- Carries an encoder's glass disc on the rear end of a motor shaft, up to 5000 r/min. The load is only the disc's 0.3 g.
- Datum: the disc's front face, plus towards the motor.
- Shaft: 4 mm, with a flat 0.3 mm deep centred at +3 mm.
- Disc: 19 mm across, 6 mm bore, 0.5 mm thick. Its track must be centred to 0.01 mm on the hub's bore under a microscope, before cement sets.
- A fixed mask with an 11 mm bore surrounds the hub, 0.25 mm in front of the disc, so the disc must run flat.
- The hub must be slid along the shaft to set that gap, then locked from the side at +3 mm.

The disc's face must run square to the shaft with only 0.25 mm to the mask. I turn the seating face, the disc's spigot and the reamed bore in one chucking, so they are true to each other. Aluminium is light and ample for a 0.3 g disc.

The body is 10 mm across and passes through the mask's bore with 0.5 mm a side. It is 6 mm long, one and a half times the shaft's diameter, which steadies it while it slides. The 4.02 mm bore gives it a close sliding fit.

The spigot is 5.94 mm across, deliberately 0.06 mm smaller than the disc's bore. That leaves room to centre the track by eye before the cement hardens. At 0.8 mm long it passes through the glass.

One M2 set screw halfway along bears on the shaft's flat. The burr it raises stays below the shaft's round surface, so the hub can come off again.

The model, in build123d:

```python
"""Disc hub."""

import math
from build123d import *

EDGE = 0.3  # lead-in and edge chamfer
FIT = 0.02  # clearance on the shaft, added to the bore
SET_SCREW = 2
GLUE = 0.03
SHAFT_END_D = 4
CODE_BORE = 6
CODE_HUB_D = 10
CODE_HUB_L = 6
CODE_SPIGOT_L = 0.8


def closed_outline(outside, inside=None):
    """Corners (radius, z) round the half section of a turned piece. Both lists hold (diameter, z) from front to rear; a third number chamfers that corner."""
    inside = inside or [(0, outside[0][1]), (0, outside[-1][1])]
    corners = [(Vector(c[0] / 2, c[1]), c[2] if len(c) > 2 else 0) for c in outside + inside[::-1]]
    points = []
    for k, (corner, size) in enumerate(corners):
        beside = (corners[k - 1][0], corners[(k + 1) % len(corners)][0])
        points += [corner + (other - corner).normalized() * size for other in beside] if size else [corner]
    return [(p.X, p.Y) for p in points]


def half_section(outside, inside=None):
    with BuildSketch(Plane.XZ) as section:
        Polygon(*closed_outline(outside, inside), align=None)
    return section.sketch


def radial(angle, z, radius, way=1):
    """A plane that faces outward at that angle, with its x along the axis."""
    out = Vector(math.cos(math.radians(angle)), math.sin(math.radians(angle)))
    return Plane(origin=out * radius + Vector(0, 0, z), x_dir=(0, 0, way), z_dir=out)


CODE_HUB_OUT = [(CODE_HUB_D, CODE_HUB_L, EDGE), (CODE_HUB_D, 0), (CODE_BORE - 2 * GLUE, 0), (CODE_BORE - 2 * GLUE, -CODE_SPIGOT_L, 0.2)]
CODE_HUB_IN = [(SHAFT_END_D + FIT, CODE_HUB_L), (SHAFT_END_D + FIT, -CODE_SPIGOT_L)]

with BuildPart() as hub:
    revolve(half_section(CODE_HUB_OUT, CODE_HUB_IN), Axis.Z)
    with Locations(radial(0, CODE_HUB_L / 2, CODE_HUB_D / 2)):
        Hole(SET_SCREW / 2, CODE_HUB_D / 2)  # tapped

result = hub.part
```
